- Handle of a mini bike pump. One hand holds it while the other pumps with the barrel. It also locks the barrel shut.
- Datum: the mouth where the barrel enters.
- Barrel: 22 mm across; closed, its end stands at 40 mm.
- A nose fixed to the barrel, 17.8 mm across, runs on inside. Its two opposite lugs are 20 mm across and 11 mm wide, and lie at 61 to 64 mm when closed. Hold them there, free them by a quarter turn, and never catch them in mid-stroke. They have pointed fronts.
- Pump head, PA6-GF30: a spigot 22.9 mm across from 64.3 to 68 mm, and 23.3 mm over the last 1.5 mm. The joint is permanent.
- Frame clip: holds a 27 mm round from 7 to 28 mm.
- Hand load 200 N; rain and mud.
- 100,000 a year.

The head's spigot is PA6-GF30, so the grip is too, and the two can be spin-welded. The spigot's 23.3 mm band melts into a 23 mm seat. The seat's lead-in leaves about 1.1 mm of the band in contact. Over π × 23 × 1.1 = 79 mm², 200 N gives 2.5 MPa.

Two ledges, 7 mm wide, stand inside the bore. They leave 18.2 mm between them, so the 17.8 mm nose passes and the 20 mm lugs catch. Each has an 8 mm prow that steers the lugs past at other angles, and a ramp into the lock. Behind them, two windows 3 x 14.5 mm open the wall over the locked lugs, and a stop on each ledge, flush with the window's end, limits the turn.

The outside is 27 mm for the clip, with a 29.4 mm flare at the mouth that locates it. From 35 mm it narrows to a 23 mm waist, where the wall is 1.2 mm.

It is moulded in one piece between two mould halves, on two tapered cores. Windows and the open grid panels lie along the pull, so they need no slides.

CAD program (FreeCAD, mm):

```python
"""Grip."""

from math import radians, sqrt, tan
import FreeCAD as App
import Part
from FreeCAD import Vector

BARREL_D = 22
NOSE_D = 17.8
LUG_R = 10
GRIP_L = 68
GRIP_D = 27
FLARE_D = 29.4
WAIST_D = 23
WAIST_FROM, WAIST_AT, WAIST_TO = 35, 47, 59.5
WINDOW_X, WINDOW_L, WINDOW_W = 61, 3, 14.5
PANEL_X, PANEL_PITCH, PANEL_L, PANEL_W, PANEL_SLANT = 18.5, 6.4, 4.5, 12.6, 14
CELL, CELL_PITCH = 1.8, 2.7
GRIP_BORE, LEDGE_W, LEDGE_TURN, LEDGE_PROW = 2 * LUG_R + 0.4, 7, 40, 8
GRIP_SEAT = 23

ORIGIN, X_AXIS = Vector(0, 0, 0), Vector(1, 0, 0)


def prism(corners, bottom, top):
    """Extrudes a polygon of (x, y) corners from one height to another."""
    points = [Vector(x, y, bottom) for x, y in corners]
    return Part.Face(Part.makePolygon(points + points[:1])).extrude(Vector(0, 0, top - bottom))


def turned(*outline):
    """Revolves an outline of (place, diameter) points about the X axis."""
    points = [Vector(x, d / 2, 0) for x, d in outline]
    return Part.Face(Part.makePolygon(points + points[:1])).revolve(ORIGIN, X_AXIS, 360)


def slanted(length, width):
    """Corners of a parallelogram in the grip's grid."""
    lean = width / 2 * tan(radians(PANEL_SLANT))
    return [(u * length / 2 - v * lean, v * width / 2) for u, v in ((-1, -1), (1, -1), (1, 1), (-1, 1))]


def grip_room():
    """The inside of the grip: barrel socket, waist, and the seat for the head."""
    end = WINDOW_X + WINDOW_L
    return turned((0, 0), (0, 25.4), (7, BARREL_D + 1.2), (40.1, BARREL_D + 0.5), (42.8, GRIP_BORE + 0.3), (WINDOW_X - 1, GRIP_BORE),
                  (end, GRIP_BORE), (end, GRIP_SEAT), (GRIP_L - 0.5, GRIP_SEAT), (GRIP_L, GRIP_SEAT + 1), (GRIP_L, 0))


def grip_ledges():
    """Two narrow ledges, each with a prow, a ramp into the lock, and a stop beside its window."""
    half, end = LEDGE_W / 2, WINDOW_X + WINDOW_L
    ledge = prism([(WINDOW_X - 1.6 - LEDGE_PROW, 0), (WINDOW_X - 1.6, -half), (end, -half), (end, half - 2.3),
                   (WINDOW_X, half - 2.3), (WINDOW_X - 0.7, half), (WINDOW_X - 1.6, half)], 0, WAIST_D / 2)
    ledge = ledge.common(turned((WAIST_AT, NOSE_D + 0.7), (WAIST_AT, GRIP_BORE + 1), (end, GRIP_BORE + 1), (end, NOSE_D + 0.4),
                                (WINDOW_X - 1, NOSE_D + 0.4)))
    ledge = ledge.rotated(ORIGIN, X_AXIS, LEDGE_TURN)
    return ledge.fuse(ledge.rotated(ORIGIN, X_AXIS, 180))


r, lean = GRIP_D / 2, tan(radians(PANEL_SLANT))
panels = [(PANEL_X + k * PANEL_PITCH, 0) for k in (-1, 0, 1)]
cells = [((column - row * lean) * CELL_PITCH, row * CELL_PITCH) for column in (-0.5, 0.5) for row in range(-2, 3)]

# Hollow of radius 12 behind the flare
flare_end, body_start = Vector(2.6, FLARE_D / 2, 0), Vector(7, r, 0)
chord = body_start - flare_end
sagitta = 12 - sqrt(12 ** 2 - (chord.Length / 2) ** 2)
hollow = (flare_end + body_start) * 0.5 + Vector(chord.y, -chord.x, 0).normalize() * sagitta

waist_start, waist_end = Vector(WAIST_FROM, r, 0), Vector(WAIST_TO, r, 0)
outline = Part.Wire([
    Part.makePolygon([ORIGIN, Vector(0, FLARE_D / 2 - 0.4, 0), Vector(0.4, FLARE_D / 2, 0), flare_end]),
    Part.Arc(flare_end, hollow, body_start).toShape(),
    Part.LineSegment(body_start, waist_start).toShape(),
    Part.Arc(waist_start, Vector(WAIST_AT, WAIST_D / 2, 0), waist_end).toShape(),
    Part.makePolygon([waist_end, Vector(GRIP_L - 0.2, r, 0), Vector(GRIP_L, r - 0.2, 0), Vector(GRIP_L, 0, 0), ORIGIN]),
])
grip = Part.Face(outline).revolve(ORIGIN, X_AXIS, 360)

# Six facets that run out into the waist
corners = [Vector(x, -6, z) for x, z in ((20, r + 0.1), (42, r - 1.1), (42, r + 1), (20, r + 1))]
facet = Part.Face(Part.makePolygon(corners + corners[:1])).extrude(Vector(0, 12, 0))
for k in range(6):
    grip = grip.cut(facet.rotated(ORIGIN, X_AXIS, 60 * k))

# Three sunken panels a side, each an open grid
core_d = 2 * (r - 0.7)
panel = prism(slanted(PANEL_L, PANEL_W), -r - 1, r + 1).cut(
    turned((-GRIP_L, 0), (-GRIP_L, core_d), (GRIP_L, core_d), (GRIP_L, 0)))
cell = prism(slanted(CELL, CELL), -r, r)
for x, y in panels:
    grip = grip.cut(panel.translated(Vector(x, y, 0)))
    for u, v in cells:
        grip = grip.cut(cell.translated(Vector(x + u, y + v, 0)))

grip = grip.cut(grip_room()).fuse(grip_ledges())

# Lock windows, each with its index notch
window = Part.makeBox(WINDOW_L, WINDOW_W, 2 * (r + 1), Vector(WINDOW_X, -WINDOW_W / 2, -r - 1))
notch = Part.makeCylinder(1.2, 2 * (r + 1), Vector(WINDOW_X + 0.7, 0, -r - 1))
grip = grip.cut(window.fuse(notch))

# Raised arrow: the way to unlock
arrow = prism([(-0.5, -1.8), (-0.5, -6.5), (-1.1, -6.5), (0, -9), (1.1, -6.5), (0.5, -6.5), (0.5, -1.8)], 0, r + 1)
arrow = arrow.translated(Vector(GRIP_L - 1.8, 0, 0)).common(
    turned((0, GRIP_D - 1), (0, GRIP_D + 0.7), (GRIP_L, GRIP_D + 0.7), (GRIP_L, GRIP_D - 1)))

result = grip.fuse(arrow).removeSplitter()
Part.show(result)
```
